Please design the piece that ties together the hip end of a leg exerciser's base. Datum: the machine's centre line, the member's underside and its foot-side face.

- Two 25 mm steel sleeves run lengthwise past its ends, axes 128 mm either side and 14 mm up. Each brings 500 N toward the hip.
- Two 25 mm base tubes butt against the foot-side face, 87 mm either side and 14 mm up. A 3 mm lead with its plug comes through them and needs 14 mm.
- A drive track, 76 mm wide, is lowered in from above and reaches 77 mm past that face. Its end is held from below, 57.5 mm in, by M5 screws 23 mm either side. Two 7 mm screw heads, 11 mm either side, stand out under it. Allow 2 mm of adjustment each way lengthwise.
- Two 1.5 mm steel lids are welded on its top edges, one either side of the track. Their undersides lie 40.5 mm up as far as 105 mm out, then fall at 45° to the member's ends, 121 mm out.

Indoors, wiped down; 300 a year.

The member has to hold four tubes and leave a gap for a track, which a folded channel does in one piece: 1.5 mm mild steel, laser-cut, bent up along both long edges, then welded and powder coated with the base.

It is 82.5 mm long, so the track's end stops 4 mm short of the hip-side wall, which stays whole, and 2.5 mm short of that wall's bend. At 81 mm the bend would begin 78 mm in, and the track could shift only 1 mm toward the hip, not 2, before its lower edge rode up the bend. The lids' designer is asked to make them 82.5 mm long too, so that they reach both walls. The foot-side wall is cut away 77 mm wide right to the top, because the drive comes in from above. Both walls are hollowed at their ends to the sleeves' 12.5 mm radius, which gives each an arc to weld.

Each sleeve pushes 41 mm outside its base tube: 500 N × 41 mm = 20.5 N m. The floor takes that in its own plane, at under 20 MPa, even across the screw slots. The four screw holes in the floor are slots with 4 mm between centres, for the 2 mm of adjustment each way. The outer top corners are cut back at 45°.

The part in CadQuery (millimetres):

```python
"""Cross member. x runs across the machine from its centre line, z up from the underside.
y runs toward the hip from the member's mid-length, so the foot-side face lies at y = -41.25."""

import cadquery as cq

SIDES = (-1, 1)  # near, far
FRAME_Y = 128  # half the distance between the side tubes
SHEET, SHEET_R, FLOOR_Z = 1.5, 1.5, 6
BASE_D = 25
BASE_Z = 20
BASE_Y = 87
WIRE_HOLE = 14
CROSS_X, CROSS_L, CROSS_TOP, CROSS_KNEE, CROSS_END = 836.25, 82.5, 46.5, 105, 121  # that long, the hip-side bend clears the track's end by 2.5
TRACK_HALF = 38
BLOCK_L = 17
BLOCK_SCREW_Y = 23
TRACK_SCREW_Y = 11
TRACK_SCREW_SEAT = 7.4
BASE_PLAY = 2  # either way along the welded base, in the cross member's slots
SCREW_TO = 844  # end of the thread on the drive's screw, along the machine as CROSS_X is; the track is held BLOCK_L / 2 beyond it

CORNER = SHEET + SHEET_R

top, gap = CROSS_TOP - FLOOR_Z, TRACK_HALF + 0.5
half = [(CROSS_END, 0), (CROSS_END, top - CROSS_END + CROSS_KNEE), (CROSS_KNEE, top)]

# inside of the bent sheet
channel = (
    cq.Workplane("XY", origin=(0, 0, SHEET))
    .box(2 * CROSS_END + 2, CROSS_L - 2 * SHEET, top, centered=(True, True, False))
    .edges("|X and <Z")
    .fillet(SHEET_R)
)

# saddles for the sleeves
saddles = (
    cq.Workplane("XZ")
    .pushPoints([(s * FRAME_Y, BASE_Z - FLOOR_Z) for s in SIDES])
    .circle(BASE_D / 2)
    .extrude(CROSS_L, both=True)
)

# the track passes here
track = (
    cq.Workplane("XY", origin=(0, -CROSS_L / 2, 0))
    .box(2 * gap, 2 * (CORNER + 2), top, centered=(True, True, False))
)

wire_holes = (
    cq.Workplane("XZ", origin=(0, -CROSS_L / 2, 0))
    .pushPoints([(s * BASE_Y, BASE_Z - FLOOR_Z) for s in SIDES])
    .circle(WIRE_HOLE / 2)
    .extrude(-SHEET)
)

cross = (
    cq.Workplane("XZ")
    .polyline(half + [(-x, z) for x, z in half[::-1]])
    .close()
    .extrude(CROSS_L / 2, both=True)
    .edges("|Y and >Z")
    .fillet(2 * SHEET_R)
    .edges("|X and <Z")
    .fillet(CORNER)
    .cut(channel)
    .cut(saddles)
    .cut(track)
    .cut(wire_holes)
)

for size, screw_y in ((5.5, BLOCK_SCREW_Y), (TRACK_SCREW_SEAT, TRACK_SCREW_Y)):
    slots = (
        cq.Workplane("XY")
        .pushPoints([(s * screw_y, SCREW_TO + BLOCK_L / 2 - CROSS_X) for s in SIDES])
        .slot2D(2 * BASE_PLAY + size, size, 90)
        .extrude(SHEET)
    )
    cross = cross.cut(slots)

result = cross
```
